The wrist joints of a mine robot's arm are open at one end, where their circuit boards sit. Design the cap; we need three a year.

Take the housing's rim as the datum. It is 80 mm across, and a foam ring of 74 to 80 mm diameter lies on it, 3 mm thick when free. It seals when squeezed to 2 mm, and must not be squeezed further.

Three threaded posts, M2.5 and 7.5 mm deep, rise from the board to 11.6 mm above the rim. They stand at 33.3 mm radius, 120° apart. Loops of wire rise to 16 mm above the rim, anywhere inside the posts.

The cap has to keep out dust and dripping water and take knocks against rock. A cloth sleeve slides over it and must not catch. Technicians take it off to reach the terminals.

Three caps don't pay for a mould, and bosses inside a rounded shell would be slow to mill. Sintered PA12 gives the shape directly and is tough enough for knocks.

The shell is 80 mm across and 17 mm high, with a 3 mm wall that matches the foam ring and a 2 mm top. With the foam at 2 mm, the ceiling is 17 mm above the housing's rim, 1 mm clear of the wire loops. The outer edge is rounded by 6 mm so that the sleeve slides over it.

The posts set the squeeze. Three bosses of 8.5 mm hang from the top and end 9.6 mm above the cap's rim. When they land on the posts, the foam is at 2 mm. The screws are turned to 0.1 N m and no further: with the heads bedded in sealant, that pulls about 250 N, or 27 MPa on the 9.3 mm² under a head. PA12 yields at about 45 MPa, so a hard turn would crush the bosses and let the foam be squeezed further.

Screw heads are sunk in 5.3 mm bores, with 3 mm of plastic left beneath them. An M2.5 x 8 screw then has 5 mm of thread in its post.

The screw holes open inside the foam ring: water in a bore would pass a dry head and run out between boss and post onto the board. So each head is bedded in soft sealant, laid all round the floor of its bore before the screw goes in. The sealant doesn't set, so the screws still come out; the heads are bedded afresh whenever the cap has been off.

The part in FreeCAD (millimetres):

```python
"""Small joint cap. z = 0 is the cap's own rim, 2 mm above the housing's rim; z points to the closed top."""

import math
import FreeCAD as App
import Part
from FreeCAD import Vector

CLEAR = {2.5: 2.9, 3: 3.4, 4: 4.5, 5: 5.5, 6: 6.6, 8: 9, 10: 11}
STANDOFF_H = 12
BOARD_T = 1.6
CAP_GASKET = 2


class SMALL:
    barrel, length, cap, cap_r = 80, 92, 111, 6
    chamber, web = (74, 75.5), 2.5
    posts = (33.3, 2.5)


POST_ANGLE = 60


def polar(r, angle):
    return r * math.cos(math.radians(angle)), r * math.sin(math.radians(angle))


def circle_of(n, pcd, start=0):
    return [polar(pcd / 2, start + k * 360 / n) for k in range(n)]


def pegs(d, height, points, z):
    return [Part.makeCylinder(d / 2, height, Vector(x, y, z)) for x, y in points]


def round_top(d, height, r):
    body = Part.makeCylinder(d / 2, height)
    return body.makeFillet(r, [e for e in body.Edges if e.CenterOfMass.z > height - 0.01])


def board_z(j):
    return -j.chamber[1] - j.web - STANDOFF_H


def cap_seat(j):
    return board_z(j) - BOARD_T - STANDOFF_H


j = SMALL

high, post, m = j.cap - j.length - CAP_GASKET, -cap_seat(j) - j.length - CAP_GASKET, j.posts[1]
screws = circle_of(3, 2 * j.posts[0], POST_ANGLE)

cap = round_top(j.barrel, high, j.cap_r)

room = round_top(j.barrel - 6, high - 2, j.cap_r - 2.5)
room.rotate(Vector(0, 0, 0), Vector(0, 0, 1), 180)  # puts the seam of the rounded edge inside a post
room = room.cut(pegs(3 * m + 1, high, screws, post))
cap = cap.cut(room)

cap = cap.cut(pegs(CLEAR[m], high, screws, 0))
head_depth = high - post - 3
cap = cap.cut(pegs(2 * m + 0.3, head_depth, screws, high - head_depth))  # the heads are bedded in soft sealant, since these holes open inside the foam ring

result = cap.removeSplitter()
Part.show(result)
```
